The cast base of our robot arm is open underneath, for access to a motor, a belt and cable plugs. Design the lid.

The opening is 140 x 84 mm. Round it lies a recess of 163 x 103 mm, corner radius 12.5 mm, 5 mm deep from the mounting face. From the recess's centre, M3 threads sit at x = −68, 0 and 68 and y = ±46.5.

The base is bolted flat onto a steel table, so nothing may stand out of the recess, screw heads included. The lid keeps dust and stray cables apart and carries no load beyond a hand's push. The air is dry. Technicians remove it for belt changes. 1,500 a year.

A flat lid in a flat recess needs no forming, so I have it laser-cut from DC01 sheet, deburred and zinc plated.

The thickness follows from the depth. An M3 button head is 1.65 mm high, so the recess leaves 3.35 mm for the plate. I take 3 mm, and the heads stay 0.35 mm clear of the table.

The outline is 162 x 102 mm with 12 mm corners, 0.5 mm smaller than the recess all round, so the lid drops in without fitting. It overlaps the long sides of the opening by 9 mm. Six 3.4 mm holes match the threads.

The model, in CadQuery:

```python
"""Bottom plate. The recess's centre lies at x = -22, y = 0, and the face toward the table at z = 0."""

import cadquery as cq


def grid(us, vs):
    return [(u, v) for u in us for v in vs]


CLEARANCE = {2.5: 2.9, 3: 3.4, 4: 4.5, 5: 5.5, 6: 6.6, 10: 11}
BOTTOM_PLATE = (-103, 59, -51, 51, 12)
BOTTOM_SCREWS = grid((-90, -22, 46), (-46.5, 46.5))
BOTTOM_T = 3

u0, u1, v0, v1, radius = BOTTOM_PLATE

result = (
    cq.Workplane("XY")
    .center((u0 + u1) / 2, (v0 + v1) / 2)
    .rect(u1 - u0, v1 - v0)
    .extrude(BOTTOM_T)
    .edges("|Z")
    .fillet(radius)
    .cut(cq.Workplane("XY").pushPoints(BOTTOM_SCREWS).circle(CLEARANCE[3] / 2).extrude(BOTTOM_T))
)
```
